The base of a robot arm that swings about a vertical axis. Datum: stand surface z = 0, axis x = y = 0, in mm.
- Stand: four M16 bolts on a 240 square.
- Shoulder unit: seat at z = 207; M8 on a 203 circle at 0, 45, 135, 180, 240 and 300°; 8 mm pins at 22 and 202°, the second a diamond pin whose 11 × 2 collar is sunk in the base. Below the seat it has a case of radius 69 and a motor pad 87 wide out to radius 112, towards +y. The motor hangs to z = 45.
- Front (-x): battery unit 168×87×25, centred at z = 93.5, inside the outline; M4 at y ±63, z 71.5 and 111.5. Under its cover, M3 at y -16, z 69 and 114, and at y 23, z 70.5 and 112.5; its lead passes inward by a 10 mm hole at y 2, z 114.
- Rear: connector box 168×110×56, centred at z = 83, on M5 posts at y ±70, z 43 and 123; leads pass inward. Three M5 earth screws on bare metal, at y -70, z 63 and 103, and at y 70, z 63.
- Air block: face at x = 153, M5 at y ±52, z 173 and 195; four air lines pass inward at y ±11 and ±33, z 179.
- Sole lid: 268 across and 1.5 thick, sunk in the underside; M4 on a 258 circle at 45, 135, 225 and 315°.
- Shipping bracket, with the lifting eye: two M10 in the foot's +y edge, at x ±80, z 13.
- Faces to line the robot up by: x = -149 and y = -143, at the foot.
- Loads: 660 N m about the axis, 600 N m tilting.
- Dry hall. 300 a year.

The base must be stiff, hollow and open above, below and at the rear, with flat seats for its neighbours. At 300 a year that is a cored sand casting in A356, machined at its seats and holes.

A tilt towards a corner puts 600 / 0.34 = 1,800 N on one floor bolt, so stiffness governs, not strength. The shell is 11 mm thick and widens from radius 134 to 149. The foot is 280 square and 26 thick, with the bolt seats milled to 24.

The deck is 16 mm thick, which gives the M8 screws nearly two diameters of thread. Its opening has radius 74 with a notch out to 117, so the motor pad and case pass with about 5 mm between cast faces.

Flat walls at x = ±97 form two recesses. The front one, 176 wide, takes the battery unit inside the outline. The rear wall has a 112 × 84 hatch for the leads. A pad at the top of the rear carries the air block.

The model, in CadQuery:

```python
"""Pedestal."""

import math
import cadquery as cq

LEAD_IN = 0.5
BEVEL = 1  # where a milled face meets a casting's skin within a hand's reach
PITCH = {3: 0.5, 4: 0.7, 5: 0.8, 6: 1, 8: 1.25, 10: 1.5, 16: 2}  # ISO 261 coarse
CLEAR = {3: 3.4, 4: 4.5, 5: 5.5, 6: 6.6, 8: 9, 10: 11, 16: 18}  # ISO 273 medium, but for M16, which has 17.5 there
SHORT_THREAD = 10


def circle_of(count, pcd, first=0, centre=(0, 0)):
    return on_circle(pcd, [first + 360 * k / count for k in range(count)], centre)


def on_circle(pcd, angles, centre=(0, 0)):
    return [(centre[0] + pcd / 2 * math.cos(math.radians(a)), centre[1] + pcd / 2 * math.sin(math.radians(a))) for a in angles]


def corners_of(half_x, half_y, centre=(0, 0)):
    return [(centre[0] + i * half_x, centre[1] + j * half_y) for i in (-1, 1) for j in (-1, 1)]


DOWEL = 8
DIAMOND_SEAT = (12, 2.2)
FRAME_80 = dict(side=80)
FOOT, FOOT_T, FOOT_R = 280, 26, 12
FLOOR_BOLTS, BOLT_SEAT_D, BOLT_SEAT_Z = corners_of(120, 120), 33, 24
LEDGE_X, LEDGE_H, DATUM_Y, DATUM_X, DATUM_ROUND = -149, 14, -143, (-125, -70), 4  # the faces that the robot is lined up by
SHIPPING_SCREWS, SHIPPING_THREAD = [(-80, 13), (80, 13)], (10, 18)  # x, z in the foot's far edge: the shipping bracket holds the folded arm by its tool flange and bears the lifting eye
WAIST_R, BELT_R, BELT_Z, DECK_Z, BELT_ROUND = 134, 149, 166, 207, 8
PEDESTAL_WALL, DECK_T, DECK_HOLE_R, DECK_NOTCH_R = 11, 16, 74, 117
NICHE_X, NICHE_HALF, NICHE_Z, NICHE_ROUND = 97, 88, (46, 141), 3
SOLE_LID_D = 268
SOLE_LID_Z = 5
SOLE_LID_SCREWS = circle_of(4, 258, 45)
HATCH_HALF, HATCH_Z = 56, (50, 134)  # behind the connector box
AIR_PAD_X, AIR_PAD_HALF = 153, 62
AIR_HATCH_HALF, AIR_Z = 43, 179
DECK_PCD, DECK_DOWEL_ANGLE = 203, 22
DECK_SCREWS, DECK_DOWELS = on_circle(DECK_PCD, (0, 45, 135, 180, 240, 300)), circle_of(2, DECK_PCD, DECK_DOWEL_ANGLE)
BATTERY_Z = 91.5
BATTERY_SCREWS = corners_of(63, 20, (0, BATTERY_Z))  # y, z
PACK_Y = -16
STRAP_HALF = 22.5
STRAP_SCREWS = [(PACK_Y, BATTERY_Z + s * STRAP_HALF) for s in (-1, 1)]
BATTERY_BOARD_Y = 31
BATTERY_BOARD_HOLES = [(8, -21), (8, 21)]
BATTERY_POSTS = [(BATTERY_BOARD_Y - u, BATTERY_Z + v) for u, v in BATTERY_BOARD_HOLES]
BATTERY_WAY = (2, 114)
BATTERY_WAY_D = 10
CONNECTOR_Z = 83
CONNECTOR_POSTS = corners_of(70, 40, (0, CONNECTOR_Z))
EARTH_POINTS, EARTH_BOSS = [(-70, 103), (70, 63), (-70, 63)], (14, 2)  # faced bare: from the controller, on to arm 1, and on to the box
AIR_BLOCK_SCREWS, AIR_BLOCK_THREAD = corners_of(52, 11, (0, 184)), 13
LID_PLAY = 1

FLOOR = cq.Plane.named("XY")
FRONT_WALL = cq.Plane.named("YZ", (-NICHE_X, 0, 0))
REAR_WALL = cq.Plane.named("YZ", (NICHE_X, 0, 0))
AIR_PAD = cq.Plane.named("YZ", (AIR_PAD_X, 0, 0))
FOOT_EDGE = cq.Plane.named("XZ", (0, FOOT / 2, 0))  # its z points into the foot


def outline(points):
    """A closed sketch through (u, v) or (u, v, corner radius)."""
    corners = [p[:2] for p in points]
    sketch = cq.Sketch().polygon(corners + corners[:1])
    for u, v, radius in (p for p in points if len(p) > 2):
        sketch = sketch.reset().vertices(cq.selectors.NearestToPointSelector((u, v, 0))).fillet(radius)
    return sketch.reset()


def turned(profile):
    """Revolves (r, z) points about an upright axis."""
    return cq.Workplane("XZ").placeSketch(outline(profile)).revolve(360, (0, 0, 0), (0, 1, 0))


def disc(d, z0, z1, at=((0, 0),), on=FLOOR):
    return cq.Workplane(on).workplane(offset=z0).pushPoints(list(at)).circle(d / 2).extrude(z1 - z0)


def block(x, y, z):
    return cq.Workplane("XY", origin=(x[0], y[0], z[0])).box(x[1] - x[0], y[1] - y[0], z[1] - z[0], centered=False)


def tapped(d, z, deep, at, on=FLOOR):
    """Blind threads from the face at z; the core hole runs three pitches further."""
    core = disc(round(d - PITCH[d] + 0.01, 1), z, z + deep + math.copysign(3 * PITCH[d], deep), at, on)
    return disc(d, z, z + deep, at, on).union(core)


def countersink(d, at, on):
    """Breaks the mouths of holes that go in along the plane's z."""
    cone = cq.Solid.makeCone(d / 2 + LEAD_IN, d / 2, LEAD_IN)
    return cq.Workplane(on).pushPoints(at).eachpoint(lambda loc: cone.moved(loc), True)


def lean(height, angle):
    return height * math.tan(math.radians(angle))


def drafted(x, y, radius, z0, z1, angle):
    """A rounded prism from z0 that narrows toward z1."""
    inset = lean(z1 - z0, angle)
    start = cq.Sketch().rect(x[1] - x[0], y[1] - y[0]).vertices().fillet(radius)
    end = cq.Sketch().rect(x[1] - x[0] - 2 * inset, y[1] - y[0] - 2 * inset).vertices().fillet(radius - inset)
    return (
        cq.Workplane("XY", origin=(sum(x) / 2, sum(y) / 2, z0))
        .placeSketch(start, end.moved(cq.Location(cq.Vector(0, 0, z1 - z0))))
        .loft(ruled=True)
    )


def deck_opening():
    """It passes the gear case and the motor."""
    half = FRAME_80["side"] / 2 + 9
    z = (DECK_Z - DECK_T, DECK_Z)
    return (
        disc(2 * DECK_HOLE_R, *z)
        .union(block((-half, half), (-5, DECK_NOTCH_R + 5), z))
        .intersect(disc(2 * DECK_NOTCH_R, *z))
        .edges("|Z")
        .filter(lambda e: e.Center().y > 10)
        .fillet(6)
    )


def datum_pads():
    """The ledge along the front and the pad on the side."""
    ledge = (
        block((LEDGE_X, LEDGE_X + 29), (1 - FOOT / 2, FOOT / 2 - 1), (0, LEDGE_H))
        .edges("|X and >Z").fillet(DATUM_ROUND)
        .faces("<X").edges("not <Z").chamfer(BEVEL)
    )
    pad = (
        block(DATUM_X, (DATUM_Y, DATUM_Y + 12), (0, LEDGE_H))
        .edges("|Y and >Z").fillet(DATUM_ROUND)
        .faces("<Y").edges("not <Z").chamfer(BEVEL)
    )
    return ledge, pad


def pedestal_body():
    foot = (
        cq.Workplane("XY")
        .box(FOOT, FOOT, FOOT_T, centered=(True, True, False))
        .edges("|Z").fillet(FOOT_R)
        .faces(">Z").edges().fillet(2)
    )
    ledge, pad = datum_pads()
    column = turned([(0, LEDGE_H), (WAIST_R + 3.6, LEDGE_H), (WAIST_R + 3.6, FOOT_T), (WAIST_R, FOOT_T, 3), (BELT_R, BELT_Z), (BELT_R, DECK_Z, BELT_ROUND), (0, DECK_Z)])
    air_pad = (
        block((NICHE_X, AIR_PAD_X), (-AIR_PAD_HALF, AIR_PAD_HALF), (NICHE_Z[1], DECK_Z))
        .edges("|Z").fillet(4)
        .faces(">Z").edges().chamfer(BEVEL)
    )
    front_niche = block((-BELT_R - 20, -NICHE_X), (-NICHE_HALF, NICHE_HALF), NICHE_Z).edges().fillet(NICHE_ROUND)
    rear_niche = block((NICHE_X, BELT_R + 20), (-NICHE_HALF, NICHE_HALF), (FOOT_T, NICHE_Z[1])).edges("not <Z").fillet(NICHE_ROUND)
    return (
        foot.union(ledge)
        .union(pad)
        .union(column)
        .union(air_pad)
        .cut(front_niche)
        .cut(rear_niche)
        .union(disc(EARTH_BOSS[0], 0, EARTH_BOSS[1], EARTH_POINTS, REAR_WALL))
    )


def pedestal_room():
    wall = PEDESTAL_WALL
    room = turned([(0, 0), (WAIST_R - wall, 0), (WAIST_R - wall, FOOT_T), (BELT_R - wall, BELT_Z), (BELT_R - wall, DECK_Z - DECK_T, 8), (0, DECK_Z - DECK_T)])
    for x, z0 in (((-160, wall - NICHE_X), NICHE_Z[0] - wall), ((NICHE_X - wall, 160), -10)):
        niche_wall = drafted(x, (-NICHE_HALF - wall, NICHE_HALF + wall), 10, z0, NICHE_Z[1] + wall, 0.01)
        room = room.cut(niche_wall.faces(">Z").edges().fillet(6))
    hatch = block((NICHE_X - wall - 2, NICHE_X), (-HATCH_HALF, HATCH_HALF), HATCH_Z).edges("|X").fillet(10)
    air_hatch = block((AIR_PAD_X - 30, AIR_PAD_X), (-AIR_HATCH_HALF, AIR_HATCH_HALF), (AIR_Z - 10, AIR_Z + 10)).edges("|X").fillet(8)
    return room.union(deck_opening()).union(hatch).union(air_hatch)


# A seat with a lead-in
lid_r = (SOLE_LID_D + LID_PLAY) / 2
lid_seat = turned([(0, 0), (lid_r + LEAD_IN, 0), (lid_r, LEAD_IN), (lid_r, SOLE_LID_Z), (0, SOLE_LID_Z)])

pedestal = (
    pedestal_body()
    .faces("<Z").edges().chamfer(LEAD_IN)
    .cut(pedestal_room())
    .cut(disc(CLEAR[16], 0, FOOT_T, FLOOR_BOLTS))
    .cut(lid_seat)
    .cut(tapped(4, SOLE_LID_Z, SHORT_THREAD, SOLE_LID_SCREWS))
    .cut(disc(BOLT_SEAT_D, BOLT_SEAT_Z, FOOT_T, FLOOR_BOLTS))
    .cut(disc(8, DECK_Z - DECK_T, DECK_Z, DECK_SCREWS))
    .cut(disc(DOWEL, DECK_Z - DECK_T, DECK_Z, DECK_DOWELS))
    .cut(disc(DIAMOND_SEAT[0], DECK_Z - DIAMOND_SEAT[1], DECK_Z, DECK_DOWELS[1:]))
    .cut(disc(4, 0, PEDESTAL_WALL + 1, BATTERY_SCREWS, FRONT_WALL))
    .cut(disc(3, 0, PEDESTAL_WALL + 1, STRAP_SCREWS + BATTERY_POSTS, FRONT_WALL))
    .cut(disc(BATTERY_WAY_D, 0, PEDESTAL_WALL + 1, [BATTERY_WAY], FRONT_WALL))
    .cut(disc(5, EARTH_BOSS[1], -PEDESTAL_WALL - 1, CONNECTOR_POSTS + EARTH_POINTS, REAR_WALL))
    .cut(tapped(SHIPPING_THREAD[0], 0, SHIPPING_THREAD[1], SHIPPING_SCREWS, FOOT_EDGE))
    .cut(countersink(SHIPPING_THREAD[0], SHIPPING_SCREWS, FOOT_EDGE))
    .cut(tapped(5, 0, -AIR_BLOCK_THREAD, AIR_BLOCK_SCREWS, AIR_PAD))
)

result = pedestal
```
